A small router's table panel lies on two 40 mm wide cross members at 140 mm centres, flush with 15 mm boards on both faces. Measured from one long edge, size 10 nuts run in the top at 22.5, 67.5, 112.5 and 157.5 mm and in the underside at 45, 90 and 135 mm, and the next panel butts at 180 mm; each nut needs a 10.0 to 10.4 mm mouth, then 20 mm of width from 6 to 13 mm deep, tapering at 45° near the bottom. At mid-height in both edges run size 6 nuts and 11.5 mm blocks: mouth 6.0 to 6.4 mm, shoulder 1.5 mm in, 5.5 mm deep. One nut pulls 3,500 N on top or 800 N at an edge, among chips and coolant; 5,000 are needed yearly, at most 210 mm long and 750 g, from a shop that only cuts.

Every slot runs the full length, so one extruded section does the whole job, and the shop only saws and deburrs it. Aluminium 6063-T6 keeps a 190 mm length near 630 g; bars arrive anodised against coolant. That length covers both cross members, 180 mm overall, with 5 mm over at each end.

Top and bottom slots alternate because two 13 mm depths cannot share 15 mm. Their 20 mm chambers, 22.5 mm apart, leave 2.5 mm webs. Floors are 2 mm at the feet and 1.7 mm beside the crown, with R1.5 at both ends of each 45° slope, where bending concentrates.

The edge chambers are 12 mm wide, giving the blocks 0.25 mm a side and leaving 1.5 mm walls. Their lip roots are R0.6 but still yield locally at 800 N.

An outer top slot has a web on one side only. At 3,500 N its floor yields unless the edge strip is clamped to the cross members.

The part in CadQuery (millimetres):

```python
"""Panel profile. The extrusion along +y, from the middle of one sawn end; its front, the table's top, faces +x."""

import cadquery as cq

WIDTH = 180
THICK = 15
LENGTH = 190
CORNER_R = 1.5  # the four outer corners
HAUNCH_R = 1.5  # both ends of a chamber's slope, where floors and walls bend most
BLEND_R = 0.4  # every other corner of the section but the roots of the edge lips
PITCH = 45  # half a pitch at each edge, so butted panels keep the grid
FRONT_SLOTS = 4
BACK_SLOTS = FRONT_SLOTS - 1  # midway between the front slots
REBATE_W, REBATE_D = 12, 1.5  # step in the mouth of a face slot, for a flush cover strip
CROWN_W, CROWN_H = 5.6, 0.3  # low rib on the floor of a face slot, which backs the groove
GROOVE_W, GROOVE_D = 1.4, 0.3  # V that starts a drill on the centre line of a slot
FACE_SLOT = dict(mouth=10.2, lip=6, depth=13, chamber=20, floor=13.5, root=BLEND_R, dish=CROWN_H)
EDGE_SLOT = dict(mouth=6.2, lip=1.5, depth=5.5, chamber=12, floor=7.5, root=0.6, dish=0)
TOL = 0.01  # for picking edges by place


def t_slot(mouth, lip, depth, chamber, floor, root, dish):
    """Sharp-cornered T-slot along +y that opens at z = 0 and runs in along +z."""
    slope = (chamber - floor) / 2
    half = [(mouth / 2, 0), (mouth / 2, lip), (chamber / 2, lip), (chamber / 2, depth - slope), (floor / 2, depth)]
    if dish:
        half.append((CROWN_W / 2, depth + dish))
    points = half + [(-x, z) for x, z in reversed(half)]
    return cq.Workplane("XZ").polyline(points).close().extrude(-LENGTH)


def groove(depth):
    """Centre groove in a floor at that depth, with as much again above the floor."""
    return (
        cq.Workplane("XZ")
        .polyline([(-GROOVE_W / 2, depth), (0, depth - GROOVE_D), (GROOVE_W / 2, depth), (0, depth + GROOVE_D)])
        .close()
        .extrude(-LENGTH)
    )


def rounded(slot, lip, chamber, floor, root):
    """The slot with all its corners rounded but those of the mouth."""

    def inner(e):
        c = e.Center()
        return abs(c.x) < floor / 2 - TOL and c.z > TOL

    def haunch(e):
        c = e.Center()
        return abs(c.x) > floor / 2 - TOL and c.z > lip + TOL

    def lip_root(e):
        c = e.Center()
        return abs(c.x) > chamber / 2 - TOL and c.z < lip + TOL

    slot = slot.edges("|Y").filter(inner).fillet(BLEND_R)
    slot = slot.edges("|Y").filter(haunch).fillet(HAUNCH_R)
    return slot.edges("|Y").filter(lip_root).fillet(root)


def face_slot():
    """Slot B10 with its rebated mouth and its crowned, grooved floor."""
    crest = FACE_SLOT["depth"]
    foot = crest + CROWN_H
    rebate = cq.Workplane("XZ").center(0, REBATE_D / 2).rect(REBATE_W, REBATE_D).extrude(-LENGTH)
    crown = (
        cq.Workplane("XZ")
        .moveTo(-CROWN_W / 2, foot)
        .threePointArc((0, crest), (CROWN_W / 2, foot))
        .close()
        .extrude(-LENGTH)
    )
    slot = t_slot(**FACE_SLOT).union(rebate).cut(crown).union(groove(crest))
    return rounded(slot, FACE_SLOT["lip"], FACE_SLOT["chamber"], FACE_SLOT["floor"], FACE_SLOT["root"])


def edge_slot():
    """Slot B6 with its grooved floor."""
    slot = t_slot(**EDGE_SLOT).union(groove(EDGE_SLOT["depth"]))
    return rounded(slot, EDGE_SLOT["lip"], EDGE_SLOT["chamber"], EDGE_SLOT["floor"], EDGE_SLOT["root"])


def mouth_edge(e):
    """Whether a lengthwise edge is the outer corner of a slot's mouth."""
    c = e.Center()
    on_face = abs(c.x) > THICK / 2 - TOL and abs(c.z) < WIDTH / 2 - 2 * CORNER_R
    on_edge = abs(c.z) > WIDTH / 2 - TOL and abs(c.x) < EDGE_SLOT["mouth"] / 2 + TOL
    return on_face or on_edge


panel = cq.Workplane("XY").box(THICK, LENGTH, WIDTH, centered=(True, False, True)).edges("|Y").fillet(CORNER_R)

front_slot = face_slot().rotate((0, 0, 0), (0, 1, 0), -90)
for i in range(FRONT_SLOTS):
    panel = panel.cut(front_slot.translate((THICK / 2, 0, (i - (FRONT_SLOTS - 1) / 2) * PITCH)))

# Crown and groove of the back slots are those of the front ones
back_slot = face_slot().rotate((0, 0, 0), (0, 1, 0), 90)
for i in range(BACK_SLOTS):
    panel = panel.cut(back_slot.translate((-THICK / 2, 0, (i - (BACK_SLOTS - 1) / 2) * PITCH)))

bottom_slot = edge_slot().translate((0, 0, -WIDTH / 2))
panel = panel.cut(bottom_slot).cut(bottom_slot.rotate((0, 0, 0), (0, 1, 0), 180))

panel = panel.edges("|Y").filter(mouth_edge).fillet(BLEND_R)

result = panel
```
